- End piece of a ball screw carriage, 3,000 a year. It clamps the nut, carries two sprung wedges that hold the carriage down, and takes the blow at the end stop.
- x outward from the carriage body's end face, y from the centre, z from the base underside, in mm.
- Body: 28.4 bore round the screw axis at z 28.8; M3 threads at y ±19.5, z 28.8.
- Nut rim, with its 20 x 28 shim, lies at x -5.7; clamp it with about 1.4 kN.
- Screw: 15 diameter, turning.
- Wedges: 16 long, centred at x 1.4, undersides at z 13.4, backs at y ±9.55. One spring, 4 diameter and 13 long, lies between them at z 15.6 and pushes each with 32 N.
- Base: floor at z 11.3; rails' inner flanks at y ±11.5, tops at z 23. Below z 17.3 the rails are undercut at 45°, down to a channel 31 wide with 2 mm radii at the floor.
- Height must be settable by 0.4 either way.
- Stop load 1,070 N along x; a cover's end wall begins at x 8.8.

Three jobs meet at one end face, so I mill one piece from 6061-T6 bar, with the spigot and outline cut in one set-up to keep them true to each other. Only the two corners where the toes meet the waist are finished from the sides: they must be sharp for the wedges' square edges, and a cutter along x would leave its radius there.

The spigot is 5.725 mm long, 0.025 mm more than the room in front of the nut. Tightening the screws bends the ears by that much and clamps the nut. The ears are 5.3 mm thick: 700 N at 6.7 mm from the root gives about 116 MPa, well below yield.

For height setting, the spigot is 27.6 mm in the 28.4 mm bore and the screw holes are 3.8 mm. A 17 mm hole clears the screw even when shifted.

Below, a 19 mm waist passes between the rails and ends in two toes, 1.5 mm thick, on which the wedges lie. The foot clears the floor by 0.6 mm. A 4.2 mm cross hole holds the spring. The middle is 8.5 mm deep outward, so it backs the cover's wall at the stop.

The part in build123d (millimetres):

```python
"""Keeper. Carries two gibs, clamps the nut with its spigot, and backs the cover's end wall at the stop."""

from build123d import *

AXIS_Z = 28.8
M3 = 3
RAIL_Z = 19
NUT_D, NUT_L = 28, 45
SHIM_T = 0.3
NUT_NIP = 0.05  # the shims are picked so that the keepers' ears bend by this in all: 1.4 kN on the nut
PAD_L = 57
NUT_BORE = NUT_D + 0.4  # the nut finds the screw's line before it is clamped
KEEPER_T, KEEPER_W, KEEPER_TOP, KEEPER_BOTTOM = 8.5, 46, 32.3, 11.9
KEEPER_EAR_T, KEEPER_EAR_Y, KEEPER_EAR_Z, KEEPER_ROOT = 5.3, 12.8, 23.7, 3.1
KEEPER_SCREW_Y = 19.5
WAIST_Y = 9.5
TOE_Y = 14.4
KEEPER_SHIFT = 0.4  # a keeper can be set so far each way on its screws
KEEPER_HOLE = M3 + 2 * KEEPER_SHIFT
SPIGOT_L = (PAD_L - NUT_L + NUT_NIP) / 2 - SHIM_T
GIB_X = 1.4
GIB_Z = 13.4
SPRING_Z, SPRING_HOLE = 15.6, 4.2
ARCH_W = 17
UP = (Align.CENTER, Align.MIN)
SIDES = (-1, 1)


def pair(y, z):
    return [(side * y, z) for side in SIDES]


def keeper_outline():
    """A ring round the screw, two ears, and a foot whose toes carry the gibs."""
    with BuildSketch() as sketch:
        with Locations((0, AXIS_Z)):
            Circle(NUT_BORE / 2 - KEEPER_SHIFT)
        Rectangle(KEEPER_W, KEEPER_EAR_Z, align=UP, mode=Mode.SUBTRACT)
        Polygon((0, KEEPER_BOTTOM), (TOE_Y, KEEPER_BOTTOM), (TOE_Y, GIB_Z), (WAIST_Y, GIB_Z), (WAIST_Y, KEEPER_EAR_Z),
                (KEEPER_W / 2, KEEPER_EAR_Z), (KEEPER_W / 2, KEEPER_TOP), (0, KEEPER_TOP), align=None)
        mirror(about=Plane.YZ)
        fillet([v for v in sketch.vertices() if 1 < abs(v.X) < NUT_D / 2 and v.Y > RAIL_Z], KEEPER_ROOT)
        fillet([v for v in sketch.vertices() if round(abs(v.X), 1) in (TOE_Y, KEEPER_W / 2)], 0.5)
    return sketch.sketch


with BuildPart() as keeper:
    with BuildSketch(Plane.YZ.offset(-SPIGOT_L)):
        add(keeper_outline())
    extrude(amount=SPIGOT_L + KEEPER_T)
    with Locations((KEEPER_EAR_T / 2, 0, AXIS_Z)), GridLocations(KEEPER_EAR_T + KEEPER_T, 2 * KEEPER_EAR_Y + KEEPER_W, 2, 2):
        Box(KEEPER_T, KEEPER_W, ARCH_W, mode=Mode.SUBTRACT)  # both faces of the ears
    with Locations(Plane.YZ), Locations((0, AXIS_Z)):
        Hole(ARCH_W / 2)
        with Locations(pair(KEEPER_SCREW_Y, 0)):
            Hole(KEEPER_HOLE / 2)
    with Locations(Plane.XZ), Locations((GIB_X, SPRING_Z)):
        Hole(SPRING_HOLE / 2)

result = keeper.part
```
